People walk past the front of this muffler, which runs at 300 °C. Give it a guard.

Datum: the muffler's front face, z = 0, with z outward, x right and y up. Four posts, 12 mm across and 10 mm high, stand on it at (±47, ±59) with M6 threads. The tail pipe, 40 mm across, comes out at (0, 72) and ends at z = 11.8.

The muffler's side walls are at about x = -71 and 109 and y = -73 and 122. Its upper right corner is missing, to the right of x = 76 and above a slope that starts near y = 0.

Keep at least 5 mm of air between guard and muffler, and let the warm air out. No finger may get through. The frame's front is at z = 29.9. It shakes with the engine and stands in rain. 3,000 a year.

A flat plate would leave the muffler's hot front edge open to a hand, so the guard is a shallow pan. It is drawn 30 mm deep from 0.8 mm DC01 and zinc plated. Its skirt reaches about 18 mm back over the muffler's sides; what lies further back stays bare.

The posts hold it 10 mm off the face. The sides also keep about 10 mm of air, twice what is asked.

Thin sheet on four bolts would drum, so grooves 1.6 mm deep run between the bolts and out to the edges and stiffen it. The bolts sit in dimples of the same depth, through 7 mm holes.

Rows of chevron slots, 3.2 mm wide, let the warm air out and are far too narrow for a finger. The pipe passes a 42 mm hole with 1 mm to spare all round, so guard and pipe don't touch. The pipe's mouth ends level with the guard and can still be touched. All holes are pierced after drawing, which keeps them true.

The model, in FreeCAD:

```python
"""Heat shield. Here z = 0 is the skirt's back edge, 17.6 mm behind the muffler's front face; x and y are as in the brief."""

import math

import FreeCAD as App
import Part
from FreeCAD import Vector

SHIELD_H = 30
SHIELD_T = 0.8
GROOVE = 1.6
SHIELD_PLAN = [(-82, 133), (-82, -84), (120, -84), (120, 2), (87, 42), (87, 133)]
SHIELD_SCREWS, SHIELD_WAIST = (94, 118), 23
OUTLET_V = 72
TAIL_D = 40
VENT_RING_R = 25
CHEVRONS = [(-54, 101, 12.5, 7, 10.5), (54, 101, 12.5, 7, 10.5), (0, 29, 15, 8, 12), (-57, 37, 9.5, -5.5, 12),
            (57, 37, 9.5, -5.5, 12), (-57, -16, 9.5, 5.5, 12), (0, -33, 15, -8, 12)]  # top tip, half width, rise, pitch
UP = Vector(0, 0, 1)


def grid(dx, dy):
    """The four corners of a hole pattern."""
    return [(sx * dx / 2, sy * dy / 2) for sx in (-1, 1) for sy in (-1, 1)]


def pair(pitch):
    return [(-pitch / 2, 0), (pitch / 2, 0)]


def rounded(points, radius, grow=0, z=0, inset=0):
    """A polygon, grown or shrunk, with round corners.

    The inset moves the finished outline inwards and keeps the corner centres.
    """
    arcs = []
    for a, b, c in zip(points[-1:] + points[:-1], points, points[1:] + points[:1]):
        n1 = UP.cross(Vector(*b) - Vector(*a)).normalize()
        n2 = UP.cross(Vector(*c) - Vector(*b)).normalize()
        turn = 1 if n1.cross(n2).z > 0 else -1
        centre = Vector(b[0], b[1], z) + (n1 + n2) * ((turn * radius - grow) / (1 + n1.dot(n2)))
        reach = turn * radius - inset
        arcs.append([centre - n * reach for n in (n1, (n1 + n2).normalize(), n2)])
    edges = []
    for last, arc in zip(arcs[-1:] + arcs[:-1], arcs):
        edges += [Part.LineSegment(last[2], arc[0]).toShape(), Part.Arc(*arc).toShape()]
    return Part.Wire(edges)


def dome(points, radius, grow, z0, z1, draft, nose):
    """A drafted block from a plan at z0 to a rounded edge at z1."""
    inset = (z1 - z0) * math.tan(math.radians(draft))
    plans = [rounded(points, radius, grow, z0), rounded(points, radius, grow, z1, inset)]
    block = Part.makeLoft(plans, True, True)
    top = max(block.Faces, key=lambda face: face.CenterOfMass.z)
    return block.makeFillet(nose, top.Edges)


def shield_form(under):
    """The shield's face with its sunk ribs, screw dimples and outlet ring."""
    u, v = (size / 2 for size in SHIELD_SCREWS)
    floor, grow = SHIELD_H - under - GROOVE, 0.4 * under
    ribs = [((-90, v), (95, v)), ((-90, -v), (-u, -v)), ((u, -v), (130, -v))]
    for s in (-1, 1):
        ribs += [((s * u, v), (s * SHIELD_WAIST, 0)), ((s * SHIELD_WAIST, 0), (s * u, -v)), ((s * u, -v), (s * u, -92))]
    body = dome(SHIELD_PLAN, 22 - under, -under, 0, SHIELD_H - under, 2, 11 - under)
    for a, b in ribs:
        run = Vector(*b) - Vector(*a)
        side = UP.cross(run).normalize()
        start = Vector(a[0], a[1], floor)
        profile = [(-3.5 - grow, 0), (3.5 + grow, 0), (6.5 + grow, 3), (-6.5 - grow, 3), (-3.5 - grow, 0)]
        wire = Part.makePolygon([start + side * x + UP * y for x, y in profile])
        body = body.cut(Part.Face(wire).extrude(run))
    for r, places in ((8, grid(*SHIELD_SCREWS)), (3.7, pair(2 * SHIELD_WAIST)), (28.5, [(0, OUTLET_V)])):
        for x, y in places:
            body = body.cut(Part.makeCone(r + grow, r + grow + 3, 3, Vector(x, y, floor)))
    return body.removeSplitter()


def slot(start, end, width):
    """A round-ended slot cutter between two end centres."""
    along = (end - start).normalize() * (width / 2)
    side = UP.cross(along)
    wire = Part.Wire([
        Part.LineSegment(start - side, end - side).toShape(),
        Part.Arc(end - side, end + along, end + side).toShape(),
        Part.LineSegment(end + side, start + side).toShape(),
        Part.Arc(start + side, start - along, start - side).toShape(),
    ])
    return Part.Face(wire).extrude(UP * SHIELD_H)


def shield_vents():
    """Chevrons, zigzags, and the ring of slots and holes round the outlet."""
    lines = [([(u - half, v + rise), (u, v), (u + half, v + rise)], pitch) for u, v, half, rise, pitch in CHEVRONS]
    lines.append(([(70 + 9.5 * k, -9 - 5 * (k % 2)) for k in range(-2, 3)], 12))
    outlet = Vector(0, OUTLET_V, 0)
    vents = []
    for k in range(6):
        angle = math.radians(30 + 60 * k)
        out = Vector(math.cos(angle), math.sin(angle), 0)
        middle, half = outlet + out * VENT_RING_R, UP.cross(out) * ((9 - 2) / 2)
        vents.append(slot(middle - half, middle + half, 2))
        angle = math.radians(60 * k)
        hole = outlet + Vector(math.cos(angle), math.sin(angle), 0) * VENT_RING_R
        vents.append(Part.makeCylinder(1.1, SHIELD_H, hole))
    for points, pitch in lines:
        for a, b in zip(points, points[1:]):
            for k in range(3):
                drop = Vector(0, -k * pitch, 0)
                vents.append(slot(Vector(*a) + drop, Vector(*b) + drop, 3.2))
    return vents[0].multiFuse(vents[1:])


result = shield_form(0).cut(shield_form(SHIELD_T)).cut(shield_vents())
result = result.cut(Part.makeCylinder(TAIL_D / 2 + 1, 40, Vector(0, OUTLET_V, 0)))
for x, y in grid(*SHIELD_SCREWS):
    result = result.cut(Part.makeCylinder(3.5, 40, Vector(x, y, 0)))
result = result.removeSplitter()
Part.show(result)
```
